A mixer's motor has to swing down to tighten its belt, and this part carries it. The motor stands on four M8 bolts at 100 mm along the shaft by 125 mm across, its shaft 80 mm above its feet. The hinge is a line parallel to the shaft, 95 mm to one side and 57 mm below it, with M10 bolts through two fixed lugs whose inner faces are 156 mm apart. At the same height, 95 mm to the other side and just outside the part at the pulley's end, an M10 eye bolt pulls the part down by up to 40 mm. A fixed deck lies 75 mm below the hinge. The belt pulls the motor up with at most 400 N, 131 mm along the shaft from the middle of the four bolts, which is midway between the lugs. It works under a hood, in damp air. 500 a year.

Everything comes from one laser-cut blank of 4 mm mild steel with four ears folded up. The ears lift the pivot holes 27 mm above the underside, which puts the hinge at its height while the motor's feet rest on the flat.

Two ears hinge between the lugs, 155 mm over their outsides, and a third takes the eye bolt. The fourth is spare: it makes the plate alike either way round, so it can't be fitted wrongly. Between the ears the edge is cut back.

Ears 156 mm over their outsides would fill the space between the lugs with nothing to spare: a fold half a millimetre too wide, or the paint that keeps off the damp, and the plate wouldn't go in. At 155 mm there is 1 mm for both, and the hinge bolts draw the lugs in to the ears.

Across the 190 mm between hinge and eye bolt the belt pulls in the middle, so the eye bolt holds 200 N of the 400 N. But along the shaft it pulls 53.5 mm beyond the ears: the hinge ear at the pulley's end has to hold about 330 N, and the far one presses down with about 130 N. The nearest motor bolt is 32.5 mm further in, and there the plate bends with 10.7 N·m. On the half at the pulley's end, 60.5 mm wide without the bolt's hole, that is about 66 MPa, and mild steel yields at 235 MPa. When the bolt has drawn its full 40 mm the plate has swung 12°, and its low edge is still about 5 mm above the deck.

The model, in CadQuery:

```python
"""Motor plate. Four ears are folded up, alike either way round: two are the hinge, and one takes the draw bolt.

The origin is the middle of the plate's underside, with x along the motor's shaft; MOTOR_Z and PIVOT_Z are heights above the ground.
"""

import cadquery as cq

MOTOR_Z = 352
MOTOR_H = 80
MOTOR_HOLES = [(x, y) for x in (-50, -150) for y in (-62.5, 62.5)]
MOTOR_PLATE_L, MOTOR_PLATE_T, MOTOR_PLATE_X, PIVOT_Y, PIVOT_Z, PIVOT_W = 155, 4, -100, 95, 295, 30  # the lugs stand 156 apart: 1 is left for the folds and the paint
MOTOR_PLATE_Z = MOTOR_Z - MOTOR_H - MOTOR_PLATE_T
MOTOR_PLATE_W = 2 * PIVOT_Y + PIVOT_W
EAR_H = PIVOT_Z + PIVOT_W / 2 - MOTOR_PLATE_Z
M8 = 9
M10 = 11
STANDING = (True, True, False)

inside = (
    cq.Workplane("XY", origin=(0, 0, MOTOR_PLATE_T))
    .box(MOTOR_PLATE_L - 2 * MOTOR_PLATE_T, MOTOR_PLATE_W, EAR_H, centered=STANDING)
    .edges("|Y and <Z")
    .fillet(MOTOR_PLATE_T)
)
between_ears = (
    cq.Workplane("XY")
    .rarray(MOTOR_PLATE_L, 1, 2, 1)
    .box(4 * MOTOR_PLATE_T, 2 * PIVOT_Y - PIVOT_W, MOTOR_H, centered=STANDING)
)
motor_holes = (
    cq.Workplane("XY")
    .pushPoints([(x - MOTOR_PLATE_X, y) for x, y in MOTOR_HOLES])
    .circle(M8 / 2)
    .extrude(MOTOR_PLATE_T)
)
pivot_holes = (
    cq.Workplane("YZ", origin=(0, 0, PIVOT_Z - MOTOR_PLATE_Z))
    .rarray(2 * PIVOT_Y, 1, 2, 1)
    .circle(M10 / 2)
    .extrude(MOTOR_PLATE_L, both=True)
)

result = (
    cq.Workplane("XY")
    .box(MOTOR_PLATE_L, MOTOR_PLATE_W, EAR_H, centered=STANDING)
    .edges("|Y and <Z")
    .fillet(2 * MOTOR_PLATE_T)
    .cut(inside)
    .cut(between_ears)
    .cut(motor_holes)
    .cut(pivot_holes)
)
```
